Between the flow meter and the pump under a spraying drone's tank, liquid has to cross a short straight gap. Both have plain 9 mm spigots on one axis. Measured from the end of the meter's spigot toward the pump, the pump's spigot starts at 14 and its housing at 30; the meter's housing lies 10 behind the datum. The pump draws up to 3.5 litres a minute at slight suction and shakes as it runs. Each end is held by a spring clip 6 wide, made for 12 mm hose. The user should see air or dirt in the line. 400 a year.

The piece has to seal on plain spigots, stay open under suction and keep the pump's shaking from the meter. Clear silicone hose does all three and lets the user see the flow.

- The bore is 8.4, so it stretches by 7 percent on the 9 mm spigots and seals before the clips go on.
- The outside is 12, to suit the clips. That leaves a wall of 1.8, stiff enough over a free gap of only 14.
- At 3.5 l/min the liquid moves at 58 cm3/s / 0.55 cm2 = 1.05 m/s, so little suction is lost.
- The length is 33. Pushed nearly up to the meter's housing, it covers almost 10 of that spigot and 9 of the pump's, room for a 6 mm clip on each. About 7 stays free at the pump for fitting.

It is cut square from stock hose.

The part in build123d (millimetres):

```python
"""Suction hose. Its meter end is z = 0, which sits 9.8 behind the end of the meter's spigot; z runs toward the pump."""

from build123d import *

SUCTION_D = 12
SUCTION_BORE = 8.4
SUCTION_L = 33
UP = (Align.CENTER, Align.CENTER, Align.MIN)
CUT = Mode.SUBTRACT


def at(point, axis=(0, 0, 1)):
    """A place whose z runs along the axis."""
    return Plane(origin=point, z_dir=axis).location


def bar(d, start, end, mode=Mode.ADD):
    """A round bar, or with CUT a hole, between two points."""
    way = Vector(end) - Vector(start)
    with Locations(at(start, way)):
        Cylinder(d / 2, way.length, align=UP, mode=mode)


def make_tube(d, wall, length, holes=()):
    """A tube along z from 0; holes: (diameter, start, end)."""
    with BuildPart() as tube:
        Cylinder(d / 2, length, align=UP)
        Cylinder(d / 2 - wall, length, align=UP, mode=CUT)
        for hole in holes:
            bar(*hole, CUT)
    return tube.part


outside = SUCTION_D
bore = SUCTION_BORE
length = SUCTION_L

result = make_tube(outside, (outside - bore) / 2, length)
```
